A torch-swinging shaft with 12 mm journals runs through both ends of its gearbox, and each end needs a cover that carries the shaft and keeps grease in and grinding dust out. The case has a 34 mm bore, a recess of 50.4 mm across and 3 mm deep, and three M3 threads on a 43 mm circle. The shaft's shoulder stands 11.05 mm inside the outer face. A flat bracket is bolted over one end, so nothing may stand proud. The torch and its hose, 3 kg hung 81 mm from the gearbox's middle, load the nearer bearing with about 70 N, and the gear adds up to 200 N. That makes 600 covers a year.

One turned part does three jobs: it centres itself in the case, holds the bearing and holds the seal. All three diameters are cut in one chucking, so they run true to each other. Aluminium 6061 is strong enough for 270 N and turns quickly.

The spigot is 33.98 mm across and 8 mm long. From inside it takes a 12 × 24 × 6 mm bearing, far above the load in rating, in a light press seat. Behind that, a 19 mm seat holds a 12 × 19 × 3 mm shaft seal. A lip with a 13 mm hole closes the outside, so the seal can't creep out and large spatter doesn't reach it.

The 50 mm flange is 3 mm thick and fills the recess. Its three M3 screws are countersunk, which keeps the face flat under the bracket. The inner end lies 0.05 mm from the shaft's shoulder.

CAD program (FreeCAD, mm):

```python
"""Bearing cover. Holds a 6901 bearing and a 12 x 19 x 3 shaft seal."""

import math
import FreeCAD as App
import Part
from FreeCAD import Vector

CHAMBER_D = 34
COVER_D, COVER_T, COVER_SPIGOT, COVER_PCD = 50, 3, 8, 43
SNUG = 0.01
CLEARANCE = {3: 3.4, 4: 4.5, 5: 5.5, 6: 6.6, 8: 9}


def polar(radius, degrees):
    return radius * math.cos(math.radians(degrees)), radius * math.sin(math.radians(degrees))


def turned(*corners):
    """A revolve about Z of corners (radius, z)."""
    points = [Vector(r, 0, z) for r, z in corners]
    face = Part.Face(Part.makePolygon(points + points[:1]))
    solid = face.revolve(Vector(0, 0, 0), Vector(0, 0, 1), 360)
    if solid.Volume < 0:
        solid.reverse()
    return solid


def bore(d, depth, lead=0):
    """A hole down from its place with a flat floor; lead: a chamfer at the mouth."""
    mouth = [(d / 2 + lead, 0), (d / 2, -lead)] if lead else [(d / 2, 0)]
    return turned((0, 0), *mouth, (d / 2, -depth), (0, -depth))


def sunk(size, depth):
    """A clearance hole for an ISO 10642 countersunk screw."""
    return bore(CLEARANCE[size], depth, lead=(2.24 * size + 0.1 - CLEARANCE[size]) / 2)


COVER_SCREWS = [polar(COVER_PCD / 2, a) for a in (0, 120, 240)]

inner, seat = -COVER_T - COVER_SPIGOT, (24 - SNUG) / 2
spigot = CHAMBER_D / 2 - 0.01
cover = turned((6.5, 0), (6.5, inner + 9.3), (9.5, inner + 9.3), (9.5, inner + 6), (seat, inner + 6),
               (seat, inner + 0.4), (seat + 0.4, inner), (spigot - 0.5, inner), (spigot, inner + 0.5),
               (spigot, -COVER_T), (COVER_D / 2, -COVER_T), (COVER_D / 2, 0))
for x, y in COVER_SCREWS:
    cover = cover.cut(sunk(3, COVER_T).translated(Vector(x, y, 0)))

result = cover
Part.show(result)
```
